Sixteen small air valves share one block on the back of a glove. Two flat metal plates close on each other, and one soft part between them must form every valve's moving wall and its seals.

- Datum: the block's centre. The valves stand in rows at Y ±3.5 and ±10.5, four to a row at 7 mm pitch. The inner rows are shifted by +1.75 mm in X, the outer rows by −1.75 mm.
- The plates leave a recess of 32 × 28.5 mm with 3 mm corners, 0.55 mm high. At each valve both plates have a round pocket, 6.6 mm across and 0.3 mm deep.
- Pilot air of 5.5 bar on one side must shut the valve against up to 3 bar. With the pilot vented, the valve opens.
- No leak from valve to valve, or from one side to the other.
- Dry air, room temperature. 20 a year.

Sixteen loose discs and thirty-two seals would be slow to place and easy to lose. One silicone sheet of 50 Shore A, pressed in a shut mould, does it all; a simple two-part mould is enough for 20 a year.

The web is 0.5 mm thick in a gap of 0.55 mm, so the plates do not clamp it. It is 31.6 × 28.1 mm, 0.2 mm short of the recess all round.

Round each valve runs a bead of round section, 1.5 mm thick on a 5 mm circle, standing out on both faces. Between the two pockets it has 0.55 + 2 × 0.3 = 1.15 mm, so it is squeezed by 23% and seals on both plates at once. Its outside measures 6.5 mm, so it drops into the 6.6 mm pocket and centres the sheet.

Inside the bead 3.5 mm of web is free to move. A surplus of 2.5 bar pushes on it with 0.25 × 9.6 = 2.4 N. Its seat, the pocket's floor, lies 0.3 + 0.05 / 2 = 0.325 mm away. Taken as a disc clamped at the bead, with a modulus of 2.5 MPa, the web needs about 0.8 bar to bend so far. So it reaches the seat, and about 1.7 bar is left to hold it there. The bead carries part of the push, so the seat takes less than 2.4 N.

The model, in FreeCAD:

```python
"""Valve membrane. Silicone of 50 Shore A. Each bead seals its valve all round, on both plates."""

import FreeCAD as App
import Part
from FreeCAD import Vector

VALVE_PITCH, VALVE_ROWS, VALVE_STAGGER = 7, 4, 1.75
RECESS = (32, 28.5)
RECESS_CORNER = 3
WEB, BEAD, BEAD_D = 0.5, 1.5, 5  # the membrane has a round bead about each valve
GRID = [VALVE_PITCH * (k - (VALVE_ROWS - 1) / 2) for k in range(VALVE_ROWS)]
SEATS = [(x + (VALVE_STAGGER if abs(y) < VALVE_PITCH else -VALVE_STAGGER), y) for y in GRID for x in GRID]


def recess_plate(inset, thickness):
    length, width = RECESS[0] - 2 * inset, RECESS[1] - 2 * inset
    plate = Part.makeBox(length, width, thickness, Vector(-length / 2, -width / 2, -thickness / 2))
    corners = [e for e in plate.Edges if e.BoundBox.ZLength > thickness / 2]
    return plate.makeFillet(RECESS_CORNER - inset, corners)


membrane = recess_plate(0.2, WEB)
beads = [Part.makeTorus(BEAD_D / 2, BEAD / 2, Vector(x, y, 0)) for x, y in SEATS]
membrane = membrane.multiFuse(beads).removeSplitter()

result = membrane
Part.show(result)
```
